Some blinds are worked by a plain 3 mm cord, and a blind drive needs a wheel that grips it and passes on 0.45 N m at 40 rpm. The wheel goes on by hand and comes off by hand: the shaft end is 5.95 mm across with a flat 1.5 mm from the axis, 8.8 mm long above a step that serves as datum. Below the step, a fixed boss 12.8 mm across ends at -0.5 mm and the deck lies at -1.4 mm; a removable cover leaves 17.7 mm of radius, and a ceiling at 11.4 mm within 17 mm of the axis. One goes in each of 100,000 kits a year.

A smooth cord has nothing to catch, so the wheel must wedge it. Twelve ribs stand between two 34 mm flanges and slope alternately from the lower and the upper one. Together they form a vee of about 92° that also bends the cord from side to side. A 3 mm cord settles at about 14.4 mm radius, where 0.45 N m is 31 N. Whether it slips has to be tested.

Acetal is tough and slides well against the cover and deck. Four mould slides draw outward between the flanges, and the ribs are turned to suit their directions.

The drum is hollow below and passes over the fixed boss. The D bore has 0.1 mm of play, except for a 1.2 mm ring at its blind end that grips by 0.03 mm, so fingers can pull the wheel off. A tapered mouth helps it on. At 11.6 mm height it stays 0.6 mm below the cover.

The part in CadQuery (millimetres):

```python
"""Cord sprocket. z = 0 is the underside of the lower flange, 0.8 mm below the shaft's step. DECK, SPROCKET_Z, SPROCKET_SEAT and SHAFT_TOP are heights above the back of the drive."""

import math
import cadquery as cq

DECK = 26  # height of the deck under the sprocket
WALL = 1.6
DRAFT = 1
LEAD_IN = 0.3
SEAT_PLAY = 0.1
GRIP_RING = 1.2  # a short tight ring at the blind end of the bore; in use the cover keeps the wheel on
SPROCKET_PRESS = 0.03
SPROCKET_D = 34
SPROCKET_H = 11.6
SPROCKET_Z = DECK + 0.6
FLANGE_RIM, FLANGE_ROOT, DRUM_R, DRUM_WALL, HUB_R, BORE_MOUTH = 1.5, 3, 10.2, 1.8, 4.6, 2
FACE_D, DISC_D, FACE_DEEP, SPOKES, SPOKE_W = 27.5, 15.4, (1.1, 2), 5, 2
FACE_RING, FACE_FALL, FACE_BLEND = 1.2, 0.3, 0.4  # a raised ring round the recess, from which the flange falls to its rim
WEB_START, WEB_R, WEB_ROOT, WEB_TIP = 8.6, 16.2, 1.5, 1
WEB_FOOT = FLANGE_ROOT - 0.5  # the webs end within the flanges, under the floor of the recess
BEAD_PITCH = 6  # of a bead chain; here it only sets CHAIN_R, the radius at which the ribs are turned
BEAD_WEBS = 12
CHAIN_R = BEAD_PITCH / 2 / math.sin(math.pi / BEAD_WEBS)
CORD_WEBS, CORD_RIB = 12, ((WEB_R, 1.8), (11.8, 6.4), (11.8, SPROCKET_H - 2))
SHAFT_D = 5.95
SPROCKET_FLAT = 1.5
SHAFT_TOP = 36.2
SPROCKET_SEAT = 27.4


def lean(height, draft=DRAFT):
    """How far a drafted face moves over that height."""
    return abs(height) * math.tan(math.radians(draft))


def d_plan(z, d, flat):
    half = math.sqrt((d / 2) ** 2 - flat**2)
    return cq.Workplane("XY", origin=(0, 0, z)).moveTo(flat, half).threePointArc((-d / 2, 0), (flat, -half)).close()


def web(edge):
    """One web between the flanges; edge is its outline from the lower flange to the upper."""
    outline = [(WEB_START, WEB_FOOT), (WEB_R, 1), *edge, (WEB_START, SPROCKET_H - WEB_FOOT)]
    wedge = [(WEB_START, -WEB_ROOT / 2), (WEB_R + 0.5, -WEB_TIP / 2), (WEB_R + 0.5, WEB_TIP / 2), (WEB_START, WEB_ROOT / 2)]
    blade = cq.Workplane("XZ").polyline(outline).close().extrude(WEB_ROOT, both=True)
    return blade.intersect(cq.Workplane("XY").polyline(wedge).close().extrude(SPROCKET_H))


def turn(angle, x=0):
    return cq.Location((x, 0, 0), (0, 0, 1), angle)


def quartered(count, radius=CHAIN_R):
    """Places for webs at an even pitch on a circle. Four lie where the mould's slides meet; the others point the way that their slide draws"""
    angles = [45 + k * 360 / count for k in range(count)]
    return [turn(a) * turn(0 if a % 90 == 45 else 90 * round(a / 90) - a, radius) * cq.Location((-radius, 0, 0)) for a in angles]


def sprocket(webs, places, drum=DRUM_R):
    """Two flanges on a hollow drum, with a blind D bore that grips the shaft's end; the webs stand round it in turn."""
    rim, top, seat, end = SPROCKET_D / 2, SPROCKET_H, SPROCKET_SEAT - SPROCKET_Z, SHAFT_TOP - SPROCKET_Z
    roof, bore = top - FACE_DEEP[1] - WALL, SHAFT_D + SEAT_PLAY
    crown, under_disc = top - FACE_DEEP[1], DISC_D / 2 - WALL
    section = [(0, seat), (HUB_R, seat), (HUB_R + lean(crown - seat), crown), (under_disc, crown), (under_disc + 0.4, roof), (drum - DRUM_WALL - lean(roof), roof), (drum - DRUM_WALL, 0),
               (rim - 0.4, 0), (rim, 0.4), (rim, FLANGE_RIM), (drum, FLANGE_ROOT), (drum, top - FLANGE_ROOT), (rim, top - FLANGE_RIM), (rim, top - FACE_FALL - 0.3), (rim - 0.3, top - FACE_FALL),
               (FACE_D / 2 + FACE_RING, top), (FACE_D / 2, top), (FACE_D / 2 - 0.2, top - FACE_DEEP[0]), (DRUM_R - 0.5, crown), (DISC_D / 2 + 0.2, crown), (DISC_D / 2, top), (0, top)]
    wheel = (
        cq.Workplane("XZ")
        .polyline(section)
        .close()
        .revolve(360, (0, 0, 0), (0, 1, 0))
        .edges(">Z")
        .filter(lambda e: e.radius() < (FACE_D + FACE_RING) / 2)
        .fillet(FACE_BLEND)
    )
    spokes = (
        cq.Workplane("XY", origin=(0, 0, crown))
        .polarArray((FACE_D + DISC_D) / 4, 0, 360, SPOKES)
        .rect((FACE_D - DISC_D) / 2 + 0.6, SPOKE_W)
        .extrude(FACE_DEEP[1] - 0.2)
    )
    wheel = wheel.union(spokes)
    for k, blade in enumerate(webs):
        for place in places[k :: len(webs)]:
            wheel = wheel.union(cq.Workplane(obj=blade.val().moved(place)))
    return (
        wheel.cut(d_plan(seat, bore, SPROCKET_FLAT).extrude(end - GRIP_RING - seat))
        .cut(d_plan(end - GRIP_RING, SHAFT_D - SPROCKET_PRESS, SPROCKET_FLAT).extrude(GRIP_RING))
        .cut(d_plan(seat, bore + 2 * LEAD_IN, SPROCKET_FLAT + LEAD_IN).extrude(2 * BORE_MOUTH, taper=math.degrees(math.atan(LEAD_IN / BORE_MOUTH))))
    )


rib = web(CORD_RIB)

result = sprocket([rib, rib.mirror("XY", (0, 0, SPROCKET_H / 2))], quartered(CORD_WEBS))
```
